This floor plate carries the gearbox, cells and rear wheels of a 555 g toy robot, 100,000 a year; x runs left, y aft and z up from the floor under the neck. Four gearbox feet are screwed down on z 37.3 at (±21, -7.5) and (±18, 33.5), body screws pass up at (±40, -65.5) and (±30, 36) through a base deck whose underside is at z 37.2, a 48 mm turret turns at (0, -28), and 24 mm wheels run on 2 × 12 pins at (±44, 41, 12), held down by the base. Two C cells, 26.2 × 50 with the plus end at x 50, lie along x at y 13, z 20.6 between sheet contacts 16.4 wide, 17.5 over the barbs that hold them, with backs at x ±53.2, over a door that hooks in at x ±36, y -10 and has an M3 × 12 screw at (0, 41.5), kept in the door by a 6 × 0.5 washer on its thread that needs 4.5 of float above the door; falls of 0.85 m throw the cells endways.

The plate has to place many parts from one piece, so I mould it in ABS with everything drawn up or down. The floor is 1.8 thick, and the cell bay rises from it as a tunnel with walls of about 1.5, which also stiffens the plate.

Hollow posts, 9.6 across, carry the body screws up to the deck. Separate pillars take the gearbox feet. The turret's opening is 50, a gap of 1 all round.

The wheel pins drop from above into open seats, which the base then closes.

Each contact slides up into a T-slot. At the plus end, two ribs catch the cell's shoulder after 0.9 of travel, before its cap can flatten the spring; at the minus end the slot's lips do this. Sloped lower ends on the ribs let the cell slip in.

The door's screw pulls a threaded insert, pressed in from above, down on a 1.2 web, so tightening cannot draw it out.

CAD program (CadQuery, mm):

```python
"""Chassis."""

import math
import cadquery as cq


def sin(angle):
    return math.sin(math.radians(angle))


def cos(angle):
    return math.cos(math.radians(angle))


def tan(angle):
    return math.tan(math.radians(angle))


UP = (0, 0, 1)
DOWN = (0, 0, -1)
LEFT = (1, 0, 0)
SIDES = (1, -1)
DRAFT = 0.6
THIN = 1.5  # wall of the small mouldings
SCREW_L = 10
PILOT = 2.15
CLEAR = 2.9
BOSS = 5.6
SHAFT = 2
PRESS = 0.02
DECK_Z = 39
BASE_WALL = 1.8
BASE_X = 67
BASE_FRONT = -82
BASE_REAR = 58
TOE_CORNER, HEEL_CORNER, TOE_X, TOE_EDGE, TOE_RECESS = 20, 14, 6.5, 6, 8
HEEL_RECESS = 2.5
DECK_UNDER = DECK_Z - BASE_WALL
POSTS = [(side * x, y) for x, y in ((40, -65.5), (30, 36)) for side in SIDES]  # screws through chassis and base into the body
POST_D = 9.6
FLOOR_Z, FLOOR_TOP = 7.5, 9.3
CELL_D, CELL_L, CELL_CAP = 26.2, 50, 1.8  # IEC R14, size C
BAY_Y, BAY_X, BAY_W, HOLDER_X = 13, 53.5, 27.2, 50.8
CELL_STOP_Y, CELL_STOP_T, CELL_STOP_LEAD = 9.3, 1.8, 15
FINGER_W, FINGER_Y, FINGER_H, TAG_WINDOW = 22, 36.6, 21, (9.5, 9)  # a notch behind the cells, and an opening round each solder tag
CELL_Z = FLOOR_Z + CELL_D / 2
DOOR_T = 1.8
DOOR_LAP = 1.3
HOOK_X = 36
HOOK_Y = -10
HOOK_W = 16
DOOR_SCREW_Y = 41.5
DOOR_SCREW_L = 12
DOOR_SCREW_CLEAR = 3.4
SCREW_FLOAT = 4.5
KEEPER_D = 6
KEEPER_T = 0.5
INSERT_D = 4
INSERT_L = 4
INSERT_TOP = FLOOR_Z - DOOR_T + DOOR_SCREW_L
WHEEL_D = 24
AXLE_Z = WHEEL_D / 2
REAR_X, REAR_Y, REAR_HUB, REAR_PIN = 44, 41, 7.2, 12
CONTACT_W = 16.4
MAIN_Y = -28
CASE_FEET = [(21, -7.5), (18, 33.5)]
FOOT_Z = 37.3
TURRET_D = 48


def peg(at, d, h, way=UP, draft=DRAFT):
    """A round boss or hole, d across where it starts, that narrows along way."""
    at, way = cq.Vector(*at), cq.Vector(*way)
    if draft:
        solid = cq.Solid.makeCone(d / 2, d / 2 - h * tan(draft), h, at, way)
    else:
        solid = cq.Solid.makeCylinder(d / 2, h, at, way)
    return cq.Workplane(obj=solid)


def bore(at, d, h, way=UP, draft=0):
    return peg(at, d, h, way, draft)


def pilot_hole(at, depth, way=UP):
    """The tapered hole that a tapping screw cuts its thread in."""
    return bore(at, PILOT, depth, way, 0.8)


def block(xs, ys, zs, way=UP, draft=DRAFT):
    """A rib or pocket between these limits at its root, that narrows along way, up or down."""
    (x0, x1), (y0, y1), (z0, z1) = sorted(xs), sorted(ys), sorted(zs)
    root = ((x0 + x1) / 2, (y0 + y1) / 2, z0 if way == UP else z1)
    return (
        cq.Workplane("XY", origin=root)
        .rect(x1 - x0, y1 - y0)
        .extrude(way[2] * (z1 - z0), taper=draft)
    )


def about(middle, width):
    return middle - width / 2, middle + width / 2


def foot_plan(inset):
    return (
        cq.Sketch()
        .push([((TOE_X + BASE_X) / 2, (BASE_FRONT + BASE_REAR) / 2)])
        .rect(BASE_X - TOE_X - 2 * inset, BASE_REAR - BASE_FRONT - 2 * inset)
        .reset()
        .vertices("<X")
        .fillet(TOE_EDGE - inset)
        .reset()
        .vertices(">X and <Y")
        .fillet(TOE_CORNER - inset)
        .reset()
        .vertices(">X and >Y")
        .fillet(HEEL_CORNER - inset)
        .reset()
    )


def bay_body(grow):
    """The room of the cells, with a notch behind them where a finger hooks over both."""
    height = CELL_D + 0.4 + grow
    section = (
        cq.Sketch()
        .trapezoid(BAY_W + 2 * grow, height, 90 - DRAFT)
        .vertices(">Y")
        .fillet(CELL_D / 2 - 0.3 + grow)
        .reset()
    )
    return (
        cq.Workplane("YZ", origin=(0, BAY_Y, FLOOR_Z + height / 2))
        .placeSketch(section)
        .extrude(2 * BAY_X, both=True)
        .intersect(block(about(0, 2 * (BAY_X + grow)), about(BAY_Y, 2 * BAY_W), (FLOOR_Z, DECK_Z)))
        .union(block(about(0, FINGER_W + 2 * grow), (BAY_Y, FINGER_Y + grow), (FLOOR_Z, FLOOR_Z + FINGER_H + grow)))
    )


def door_outline(grow):
    """The door's outline, grown, as a plate below the floor."""
    x, finger_x = BAY_X + 2.5, FINGER_W / 2 + DOOR_LAP
    front, back = about(BAY_Y, BAY_W + 2 * DOOR_LAP)
    end = DOOR_SCREW_Y + 4.5
    corners = [(-x, front), (x, front), (x, back), (finger_x, back), (finger_x, end), (-finger_x, end), (-finger_x, back), (-x, back)]
    outline = cq.Wire.makePolygon([cq.Vector(px, py, FLOOR_Z) for px, py in corners], close=True)
    outline = outline.fillet2D(2.5, outline.Vertices())
    return (
        cq.Workplane("XY", origin=(0, 0, FLOOR_Z))
        .newObject([outline])
        .toPending()
        .offset2D(grow)
        .extrude(-DOOR_T)
    )


def cell_marks():
    """The outline of each cell, with plus and minus, as the bay's roof shows them."""
    def along(*offsets):
        return [(side * (CELL_L / 2 - 1) + x, BAY_Y) for side in SIDES for x in offsets]

    return (
        cq.Workplane("XY", origin=(0, 0, CELL_Z))
        .pushPoints(along(0))
        .rect(30, 10)
        .pushPoints(along(0))
        .rect(28, 8)
        .extrude(CELL_D)
        .pushPoints(along(15.5))
        .rect(3, 4)
        .extrude(CELL_D)
        .pushPoints(along(10, -10))
        .rect(5, 1)
        .extrude(CELL_D)
        .pushPoints(along(10))
        .rect(1, 5)
        .extrude(CELL_D)
    )


inset = BASE_WALL + 0.6

# in a fall the cell's shoulder lands on these, before its plus cap flattens the tongue
lead = cq.Plane(
    origin=(HOLDER_X + 0.5, 0, FLOOR_Z),
    xDir=(0, 1, 0),
    normal=(cos(CELL_STOP_LEAD), 0, sin(CELL_STOP_LEAD)),
)
below_lead = cq.Workplane(lead).rect(100, 100).extrude(-50)
stops = [
    block((HOLDER_X - CELL_CAP, HOLDER_X + 1), about(BAY_Y + side * CELL_STOP_Y, CELL_STOP_T), (FLOOR_Z, DECK_Z), DOWN).cut(below_lead)
    for side in SIDES
]

# a T-slot for each contact
holders = (
    block((HOLDER_X, BAY_X + 1), about(BAY_Y, CONTACT_W + 4), (FLOOR_Z, DECK_Z), DOWN)
    .cut(block((BAY_X - 1.3, BAY_X + 2), about(BAY_Y, CONTACT_W + 1), (FLOOR_Z, DECK_Z)))
    .cut(block((CELL_L - 1, BAY_X), about(BAY_Y, CONTACT_W - 3), (FLOOR_Z, DECK_Z)))
    .mirror("YZ", union=True)
)
for stop in stops:
    holders = holders.union(stop)
holders = holders.intersect(bay_body(THIN / 2))

marks = cell_marks().intersect(bay_body(0.4))

chassis = (
    cq.Workplane("XY", origin=(0, 0, FLOOR_Z))
    .placeSketch(foot_plan(inset))
    .extrude(FLOOR_TOP - FLOOR_Z, taper=DRAFT)
    .mirror("YZ", union=True)
    .union(block(about(0, 40), (BASE_FRONT + TOE_RECESS + inset, BASE_REAR - HEEL_RECESS - inset), (FLOOR_Z, FLOOR_TOP)))
    .union(peg((0, MAIN_Y, FLOOR_Z), TURRET_D + 2 + 2 * THIN, 5))  # rim of the turret's well
    .union(bay_body(THIN))
)
for x, y in POSTS:
    chassis = (
        chassis.union(peg((x, y, FLOOR_Z), POST_D, DECK_UNDER - FLOOR_Z))
        .cut(bore((x, y, FLOOR_Z), POST_D - 2 * THIN, DECK_UNDER - FLOOR_Z - THIN, draft=DRAFT))
        .cut(bore((x, y, FLOOR_Z), CLEAR, DECK_UNDER))
    )
for x, y in [(side * x, y) for x, y in CASE_FEET for side in SIDES]:  # pillars under the gear case
    chassis = (
        chassis.union(peg((x, y, FLOOR_Z), 7.8, 19))
        .union(peg((x, y, FLOOR_Z + 19), BOSS, FOOT_Z - FLOOR_Z - 19))
        .cut(bore((x, y, FLOOR_Z), 7.8 - 2 * THIN, 19 - THIN, draft=DRAFT))
        .cut(pilot_hole((x, y, FOOT_Z), SCREW_L + 0.8, DOWN))
    )

# the door screw pulls the insert down on a web, under which its keeper floats
chassis = (
    chassis.union(peg((0, DOOR_SCREW_Y, FLOOR_Z), KEEPER_D + 3.6, INSERT_TOP - INSERT_L - FLOOR_Z))
    .union(peg((0, DOOR_SCREW_Y, INSERT_TOP - INSERT_L), 2 * INSERT_D, INSERT_L))
    .cut(bore((0, DOOR_SCREW_Y, FLOOR_Z), KEEPER_D + 0.6, SCREW_FLOAT + KEEPER_T, draft=DRAFT))
    .cut(bore((0, DOOR_SCREW_Y, FLOOR_Z), DOOR_SCREW_CLEAR, DOOR_SCREW_L))
    .cut(bore((0, DOOR_SCREW_Y, INSERT_TOP), INSERT_D - PRESS, INSERT_L, DOWN))
)

# a rim keeps fingernails from the door's edge
rim_z = (FLOOR_Z - DOOR_T, FLOOR_Z)
rim = (
    door_outline(0.4 + THIN)
    .cut(door_outline(0.4))
    .cut(block(about(0, 4 * BAY_X), about(BAY_Y - BAY_W / 2, 8), rim_z, draft=0))
)
for side in SIDES:
    rim = rim.cut(block(about(side * REAR_X, REAR_HUB + 2), about(REAR_Y, WHEEL_D + 4), rim_z, draft=0))
chassis = chassis.union(rim)

for side in SIDES:
    x = side * REAR_X
    chassis = (
        chassis.union(block(about(x, REAR_PIN + 2.6), about(REAR_Y, 4.4), (FLOOR_Z, AXLE_Z + SHAFT / 2 - 0.2)))  # cheeks for the wheel's pin
        .cut(bore((x - REAR_PIN / 2 - 0.1, REAR_Y, AXLE_Z), SHAFT, REAR_PIN + 0.2, LEFT))
        .cut(block(about(x, REAR_PIN + 0.2), about(REAR_Y, SHAFT), (AXLE_Z, AXLE_Z + 2), draft=0))
        .cut(block(about(x, REAR_HUB + 0.7), about(REAR_Y, WHEEL_D + 0.8), (FLOOR_Z, AXLE_Z + 2), DOWN))
        .cut(block(about(side * HOOK_X, HOOK_W + 0.6), (HOOK_Y, HOOK_Y + 6), (FLOOR_Z, FLOOR_TOP), DOWN))
    )
chassis = (
    chassis.cut(bore((0, MAIN_Y, FLOOR_Z + 5), TURRET_D + 2.1, 5, DOWN, DRAFT))
    .cut(bay_body(0))
    .cut(marks)
    .union(holders)
)
for side in SIDES:  # each contact's lead comes up through here, soldered to its tag beforehand
    chassis = chassis.cut(
        block((side * (BAY_X - TAG_WINDOW[0]), side * (BAY_X - 0.3)), about(BAY_Y, TAG_WINDOW[1]), (CELL_Z + 10, DECK_Z), draft=0)
    )

result = chassis
```
